Core and coils of a transformer stand on rubber pads, and this part carries two of those pads from a 2 mm sheet side wall.

Datum: the wall's inner face, at mid-depth; heights are from the pad seat.
- Wall: two M10 carriage bolts at ±144 mm, 21 mm above the seat. Their 10.4 mm square necks are 4 mm long under the head.
- Pads: 44 × 36 mm, the long side away from the wall. M10 bolts pass through them 40.75 mm from the wall, at ±85 mm.
- A cross member lies on the seat with two M8 bolts, 48.75 mm from the wall, at ±28 mm. It ties this part to its counterpart opposite.

When the unit is craned at twice its weight, each pad presses down with 650 N. Air here is cool and dry. We make 800 a year.

The load sits 41 mm out from a thin wall, so the part is a bracket that spans both wall bolts: a 340 mm angle in 4 mm S235, laser cut, folded once and powder coated.

The shelf is 63 mm wide, because the pad ends 62.75 mm from the wall. Counting only 110 mm of shelf for each pad, bending at the upright leg is 650 × 36.75 / (110 × 4² / 6) = 81 MPa. S235 yields at 235 MPa.

The 46 mm leg points upward and spreads the pull of the two wall bolts. Its holes are 11 mm squares, since the bolt necks reach 2 mm beyond the wall and would foul round M10 holes.

In the shelf, 11 mm holes take the pad bolts and 9 mm holes the cross member. That member resists the twist that the overhanging load would otherwise put into the wall.

CAD program (CadQuery, mm):

```python
"""Support rail."""

import math
import cadquery as cq

WIDTH = 533
SKIN_T = 1.5  # the case's lid, which laps over the side walls; every fold has an inside radius of its sheet's thickness
FRAME_T = 2  # side wall
LID_PLAY = 0.25
CASE_X = WIDTH / 2 - SKIN_T - LID_PLAY
CORNER_R = 3
RAIL_BOLT_Y, RAIL_BOLT_Z, SQUARE_HOLE = 144, 205, 11
STEEL_T = 4  # this rail
RAIL_TOP, RAIL_LENGTH, RAIL_SHELF, RAIL_LEG = 184, 340, 63, 46
CROSS_BOLT_X, CROSS_BOLT_Y = 214, 28
PAD_X = 222
PAD_Y = 85
CLEAR = {6: 6.6, 8: 9, 10: 11}


def free_corners(plate, t):
    """The four corner edges of a folded plate that has no holes yet."""
    return plate.edges("%LINE").filter(lambda edge: math.isclose(edge.Length(), t, abs_tol=1e-6))


def make_support_rail():
    """An angle along each side; origin at the middle of its heel, on the wall's inner face and 4 mm below the pad seat."""
    rail = (
        cq.Workplane("XZ")
        .polyline([
            (0, RAIL_LEG), (0, 0), (RAIL_SHELF, 0),
            (RAIL_SHELF, STEEL_T), (STEEL_T, STEEL_T), (STEEL_T, RAIL_LEG),
        ])
        .close()
        .extrude(RAIL_LENGTH / 2, both=True)
    )
    rail = rail.edges(cq.selectors.NearestToPointSelector((STEEL_T, 0, STEEL_T))).fillet(STEEL_T)
    rail = rail.edges(cq.selectors.NearestToPointSelector((0, 0, 0))).fillet(2 * STEEL_T)
    rail = free_corners(rail, STEEL_T).fillet(CORNER_R)

    square_holes = (
        cq.Workplane("YZ")
        .pushPoints([(y, RAIL_BOLT_Z - RAIL_TOP + STEEL_T) for y in (-RAIL_BOLT_Y, RAIL_BOLT_Y)])
        .rect(SQUARE_HOLE, SQUARE_HOLE)
        .extrude(STEEL_T)
    )
    pad_holes = (
        cq.Workplane("XY")
        .pushPoints([(CASE_X - FRAME_T - PAD_X, y) for y in (-PAD_Y, PAD_Y)])
        .circle(CLEAR[10] / 2)
        .extrude(STEEL_T)
    )
    cross_holes = (
        cq.Workplane("XY")
        .pushPoints([(CASE_X - FRAME_T - CROSS_BOLT_X, y) for y in (-CROSS_BOLT_Y, CROSS_BOLT_Y)])
        .circle(CLEAR[8] / 2)
        .extrude(STEEL_T)
    )
    return rail.cut(square_holes).cut(pad_holes).cut(cross_holes)


result = make_support_rail()
```
